- The half of a chain bag's square rim that faces the hoist's hook. It keeps the bag's mouth open and carries about half the bag.
- Datum: the centre of the mouth, at the rim's top; x toward the hook.
- The cloth bag is 216 mm square outside and fits inside the rim. It has holes for 5 mm rivets 33 mm below the top: at x 26 and 77 on both flanks, and at y -85 and 85 on the hook side.
- The other half of the rim meets this one at x 0: 2 mm sheet, 42 high.
- A hanging lug, 42 mm wide, laps the middle of the hook side by 24 mm from the top.
- The bag and a full load of chain weigh about 12 kg, and the chain drops in with jolts.
- Outdoors at times. 3,000 a year.

Half of a square rim is a U: a back 220 mm wide and two legs of 110, bent from one strip. Split at x 0, both halves bend easily on a press brake, while a closed square would trap the tool.

Sheet of 2 mm matches the other half, so the legs meet edge to edge for welding, and leaves the 216 mm inside that the cloth needs. Its share of the load is only about 60 N plus jolts; the height of 42 mm gives the stiffness, and room for the lug's 24 mm lap above the row of rivets. DC01 bends and welds well.

The six rivet holes, 5.2 mm, are laser-cut in the flat with the outline. The bends have a 2 mm inside radius. Edges are deburred because cloth lies against them, and the rim is coated only after welding, so that the seams are covered too.

The model, in OpenSCAD:

```openscad
// Inner rim.

$fn = 96;

RIM_W = 220;
RIM_H = 42;
RIM_T = 2;
RIVET_DOWN = 33;
RIVETS_FRONT = [26, 77];
RIVETS_SIDE = 85;
RIVET_HOLE = 5.2;

eps = 0.01;

module drill(d, depth) {
    translate([0, 0, -eps])
        cylinder(d = d, h = depth + 2 * eps);
}

module rectangle_rounded(size, r) {
    offset(r = r)
        square([size[0] - 2 * r, size[1] - 2 * r], center = true);
}

// The section of a bent channel: its back lies on x = 0 and its legs point to +x; the bends have a radius of t inside.
module channel(width, depth, t) {
    intersection() {
        translate([depth, 0])
            difference() {
                rectangle_rounded([2 * depth, width], 2 * t);
                rectangle_rounded([2 * (depth - t), width - 2 * t], t);
            }
        translate([0, -width])
            square([depth, 2 * width]);
    }
}

// Puts its children on the rim's outside with z as the way in, for each rivet.
module rivet_places() {
    half = RIM_W / 2;
    for (t = [-1, 1]) {
        for (x = RIVETS_FRONT)
            translate([x, t * half, -RIVET_DOWN])
                rotate([t * 90, 0, 0])
                    children();
        translate([half, t * RIVETS_SIDE, -RIVET_DOWN])
            rotate([0, -90, 0])
                children();
    }
}

module rim() {
    difference() {
        translate([RIM_W / 2, 0, -RIM_H])
            linear_extrude(RIM_H)
                mirror([1, 0])
                    channel(RIM_W, RIM_W / 2, RIM_T);
        rivet_places()
            drill(RIVET_HOLE, RIM_T);
    }
}

rim();
```
